Users set a pipette's volume by turning this wheel with a finger; it turns a push button in its centre, which sits on the encoder's shaft. Sizes in mm, heights from the cap's floor under the wheel.
- Cap: 22.6 recess; fixed hub, 11.4 across, rising to 1.45, on which the wheel runs
- Nut on the hub: rim 13.2 across, from 1.45 to 2.45, has to keep the wheel on
- Button: 16 across, lower edge at 3.45, top at 9.45; moves down 0.5 while the wheel stays; three notches in its skirt, 120° apart, 2.25 wide and 2.6 high from the lower edge
- Detent: 12 N mm, one click every 18°; lost motion under 3°
- Gloved fingers, 70% ethanol, no grease
- 12,000 a year

Turning has to pass from wheel to button while the button stays free to move down. I use a cup with three inner ribs that slide in the button's notches.

Acetal runs dry on the plastic hub and moulds well at 12,000 a year. The wheel is 22 mm across and 6.3 mm high. Its web is 1.15 mm thick with an 11.7 mm bore, so the nut's rim overlaps it by 0.75 mm and leaves 0.3 mm of room to turn, drawn as 0.15 mm above the web and 0.15 mm below.

The ribs are 2 mm wide and stand 1 mm into the 16.4 mm cup. They enter the notches by 1.6 mm at rest and 2.1 mm with the button down, short of the notches' 2.6 mm. The play of 0.3 mm at 7.6 mm radius is 2.3° of lost motion.

A finger needs only 12/11 = 1.1 N at the rim. Twelve shallow notches give grip in gloves. They widen toward the top, so the mould opens along the axis without side cores.

The model, in FreeCAD:

```python
"""Wheel. z = 0 is its underside, 0.15 above the cap's floor; WHEEL_Z, WHEEL_TOP, BUTTON_Z and HUB_TOP count from the ends of the pipette's tips."""

import math

import FreeCAD as App
import Part
from FreeCAD import Vector

DRAFT = 0.6
WHEEL_D = 22
WHEEL_Z = 245.7
WHEEL_TOP = 252
NOTCHES = 12
BUTTON_D = 16
BUTTON_Z = 249
RIB_W, RIB_GRIP = 2, 1.6
HUB_D = 11.4
HUB_TOP = 247

Z_AXIS = Vector(0, 0, 1)


def revolved(*outline):
    """A solid of revolution about z, from (radius, height) corners."""
    points = [Vector(r, 0, z) for r, z in outline]
    return Part.Face(Part.makePolygon(points + points[:1])).revolve(Vector(), Z_AXIS, 360)


r, h, bore, floor = WHEEL_D / 2, WHEEL_TOP - WHEEL_Z, BUTTON_D / 2 + 0.2, HUB_TOP - WHEEL_Z - 0.15
wheel = revolved((HUB_D / 2 + 0.15, 0), (r, 0), (r - 0.2, h), (bore + 0.1, h), (bore, floor), (HUB_D / 2 + 0.15, floor))
top_edges = [e for e in wheel.Edges if abs(e.CenterOfMass.z - h) < 1e-4]
wheel = wheel.makeFillet(1.4, [max(top_edges, key=lambda e: e.Length)])

notches = []
for i in range(NOTCHES):
    a = math.radians(15 + i * 360 / NOTCHES)
    notches.append(Part.makeCone(0.6, 1.2, 4, Vector((r + 0.3) * math.cos(a), (r + 0.3) * math.sin(a), h - 3.5)))
wheel = wheel.cut(notches)

# ribs that turn the button
rib_h = BUTTON_Z + RIB_GRIP - WHEEL_Z - floor
inset = rib_h * math.tan(math.radians(DRAFT))
x, y = 1.8 / 2, RIB_W / 2
rib = Part.makeWedge(-x, 0, -y, -y + inset, -x + inset, x, rib_h, y, y - inset, x - inset)
rib.rotate(Vector(), Vector(1, 0, 0), 90)  # the wedge narrows along y: stand it up
rib.translate(Vector(bore - 0.1, 0, floor))
ribs = [rib.rotated(Vector(), Z_AXIS, a) for a in (60, 180, 300)]

result = wheel.multiFuse(ribs).removeSplitter()
Part.show(result)
```
